The upper bearing of a swinging tap spout sits in the mouth of the tap's neck. With the neck's top as z = 0, the neck is 31 mm outside and bored 25 mm, and the spout's brass journal, 21.9 mm in diameter, turns in it through 110 degrees. The spout's 30 mm coated tube ends just above the neck and has to be carried there without touching it. A keeper screw and its slot take the room below z = -13. Someone leaning on the spout presses the journal sideways with 1,140 N and down with 100 N. The bearing runs without lubrication, gets splashed, and its edge is seen; bore and journal vary a little from tap to tap. We need 20,000 a year.

Dry running on brass, splashes and a visible edge point to black acetal, injection moulded. The sleeve is 10 mm long with a wall of about 1.5 mm. 1,140 N on 22 x 10 mm is 5 MPa, which acetal bears at this slow, occasional movement.

On top is a 1.5 mm rim, 30.8 mm across. It carries the spout's weight and keeps the two coated brass edges apart. Since it shows as a thin line between neck and tube, its corners are chamfered 0.3 mm.

A closed ring would bind in a tight neck or rattle in a wide one. I split it right through with a 1 mm gap, so it can close to suit a tight bore. It doesn't cure the rattle in a wide one, as opening the ring would only move the play from the neck to the journal. In a 25 mm bore there is 0.04 mm round the sleeve and 0.1 mm round the journal, 0.14 mm in all, and a wider bore adds to it. Only close limits on bore and journal keep that down. Outside and inside taper by about 0.1 mm towards the lower end. That lets the piece leave its mould and starts it easily into the neck.

CAD program (FreeCAD, mm):

```python
"""Swivel bush."""

import math

import FreeCAD as App
import Part
from FreeCAD import Vector

NECK_D = 31
RIM_T = 1.5
SPLIT = 1
NECK_BORE = 25
JOURNAL_D = 22
BUSH_L = 10

r, bore, rim = NECK_BORE / 2, JOURNAL_D / 2, NECK_D / 2 - 0.1
profile = Part.makePolygon([
    Vector(bore, 0, RIM_T),
    Vector(rim - 0.3, 0, RIM_T),
    Vector(rim, 0, RIM_T - 0.3),
    Vector(rim, 0, 0.3),
    Vector(rim - 0.3, 0, 0),
    Vector(r - 0.02, 0, 0),
    Vector(r - 0.12, 0, -BUSH_L),
    Vector(bore + 0.11, 0, -BUSH_L),
    Vector(bore, 0, RIM_T),
])
bush = Part.Face(profile).revolve(Vector(0, 0, 0), Vector(0, 0, 1), 360)

# The split runs through the +x wall and widens by 0.6 degrees a side towards the bottom
top = SPLIT / 2
bottom = top + (RIM_T + BUSH_L) * math.tan(math.radians(0.6))
outline = Part.makePolygon([
    Vector(0, -top, RIM_T),
    Vector(0, top, RIM_T),
    Vector(0, bottom, -BUSH_L),
    Vector(0, -bottom, -BUSH_L),
    Vector(0, -top, RIM_T),
])
split = Part.Face(outline).extrude(Vector(NECK_D, 0, 0))

result = bush.cut(split)
Part.show(result)
```
